- Carries the magnets of a small outrunner motor and closes their magnetic circuit.
- Datum: the motor's mounting face, z = 0, on the axis.
- Magnets: twelve arcs of alternating poles, 24 degrees and about 1 mm thick, from z = 3.9 to 7.9, glued in at an outer diameter of 15.36 mm. Each weighs 0.09 g.
- Stator inside them: 13 mm across, with an air gap of 0.2 mm.
- Cap: a 16 mm disc, its underside at z = 7.9 and its edge up to z = 9.3, bonded into the ring.
- The motor's leads pass beneath the ring, up to z = 3.
- Speed: 40,000 rpm. Mass here costs acceleration.
- 2,000 a year.

Flux from each magnet splits and returns through the ring, so it has to be steel, and its wall is a matter of saturation. Half a pole is 1.5 mm wide. If the gap carries 0.8 T, a 0.8 mm wall sees 1.5 x 0.8 / 0.8 = 1.5 T, about as much as this steel should carry. A thicker wall would add mass at the worst radius.

That gives 17 mm outside and 15.4 mm inside. At full speed each magnet pushes outward with about 11 N, into the ring and not off its glue.

The ring is turned from tube in one chucking, so that the magnets' bore and the cap's 16.04 mm seat run true to each other. The seat's step at z = 7.9 stops the cap. The lower end is at z = 3.5, which covers the magnets and clears the leads. A rounded shoulder runs on into the cap, and black paint protects the steel.

The model, in CadQuery:

```python
"""Rotor ring. The back iron of the magnets; its rounded shoulder runs on into the cap's dome."""

from math import sqrt
import cadquery as cq

STATOR_D = 13
GLUE = 0.02                                      # bond line
AIR_GAP = 0.2
MAGNET_T = 1
BELL_D = 17
BELL_Z = 3.5
RING_TOP, RING_EDGE_R, RING_LAND = 9, 2, 0.2
CAP_RIM_D = 16
CAP_Z = 7.9
RING_BORE = STATOR_D + 2 * (AIR_GAP + MAGNET_T)
LEAD_IN = 0.1
RING_SEAT_R = CAP_RIM_D / 2 + GLUE
RING_LIP_R = RING_SEAT_R + RING_LAND
RING_EDGE_Z = RING_TOP - sqrt(RING_EDGE_R ** 2 - (RING_EDGE_R - BELL_D / 2 + RING_LIP_R) ** 2)

r = BELL_D / 2
ring = (
    cq.Workplane("XZ")
    .moveTo(RING_LIP_R, RING_TOP)
    .lineTo(RING_SEAT_R, RING_TOP)
    .lineTo(RING_SEAT_R, CAP_Z)
    .lineTo(RING_BORE / 2, CAP_Z)
    .lineTo(RING_BORE / 2, BELL_Z)
    .lineTo(r - 2 * LEAD_IN, BELL_Z)
    .lineTo(r, BELL_Z + 2 * LEAD_IN)
    .lineTo(r, RING_EDGE_Z)
    .tangentArcPoint((RING_LIP_R, RING_TOP), relative=False)
    .close()
    .revolve(360, (0, 0, 0), (0, 1, 0))
)

result = ring
```
